- Joins a rocking shaft to the platform plate above it, and lands on the end stops.
- Datum: the shaft's axis, y along it.
- Shaft: 20 mm across, with a flat 6 mm above the axis, 47 mm long and 16 mm wide, and M5 threads at y = ±14.
- Platform plate: underside 45 mm above the axis. Its M4 screws come down at x ±37, y ±16 and reach 4.3 mm below it.
- Stops: two fixed rubber rolls, 18 mm across and 20 mm long, centred on y = 0, at x ±45.7 and 19.5 mm above the axis. They must be met at 17° of tilt.
- Worst load: the motor pushes against a stop with 9.4 N m.
- The frame's inner faces are 52 mm apart.
- Dry, inside a housing.
- 1,500 needed each year.

A bridge from a narrow flat to a wide plate suits a bent hat section: one laser-cut strip of 4 mm DC01, four bends with a 4 mm inside radius, zinc plated. It is 46 mm wide, which leaves 3 mm to the frame on each side.

The web sits on the shaft's flat under two M5 screws. Its weakest section runs through their 5.5 mm holes, 35 mm net. Even if that section took the whole 9.4 N m, the stress would be 9,400 / (35 x 4² / 6) = 101 N/mm², below the steel's yield.

The flanges end 47 mm from the centre. Their undersides meet the rubber rolls 38 mm out, at 17°. The M4 threads at y ±16 lie beyond the ends of the 20 mm rolls, so the screw tips do not cut them. The 4 mm sheet takes those threads directly, without nuts.

CAD program (CadQuery, mm):

```python
"""Saddle. A hat section, in place about the pivot."""

import cadquery as cq

TRAY_Z = 187
CARRIER_T = 6
CARRIER_Z = TRAY_Z - CARRIER_T
PIVOT_Z = 136
SHAFT_FLAT = 6
SHEET, SADDLE_W, SADDLE_IN, SADDLE_HALF, SADDLE_SCREW_Y = 4, 46, 20, 47, 14
SADDLE_H = CARRIER_Z - PIVOT_Z
CARRIER_SCREWS = [(x, y) for x in (-37, 37) for y in (-16, 16)]
M5 = 5.5

inner_bends = [(SADDLE_IN, SHAFT_FLAT + SHEET), (SADDLE_IN + SHEET, SADDLE_H - SHEET)]
outer_bends = [(SADDLE_IN + SHEET, SHAFT_FLAT), (SADDLE_IN, SADDLE_H)]
half = [
    outer_bends[0],
    inner_bends[1],
    (SADDLE_HALF, SADDLE_H - SHEET),
    (SADDLE_HALF, SADDLE_H),
    outer_bends[1],
    inner_bends[0],
]


def at(corners):
    """Pick the edges that stand on these corners, on both sides of the middle."""
    return lambda e: (round(abs(e.Center().x)), round(e.Center().z)) in corners


saddle = (
    cq.Workplane("XZ")
    .polyline(half + [(-x, z) for x, z in reversed(half)])
    .close()
    .extrude(SADDLE_W / 2, both=True)
)
saddle = saddle.edges("|Y").filter(at(inner_bends)).fillet(SHEET)
saddle = saddle.edges("|Y").filter(at(outer_bends)).fillet(2 * SHEET)
saddle = (
    saddle.copyWorkplane(cq.Workplane("XY", origin=(0, 0, SADDLE_H)))
    .pushPoints([(0, -SADDLE_SCREW_Y), (0, SADDLE_SCREW_Y)])
    .hole(M5)
    .pushPoints(CARRIER_SCREWS)
    .hole(4)
)

result = saddle
```
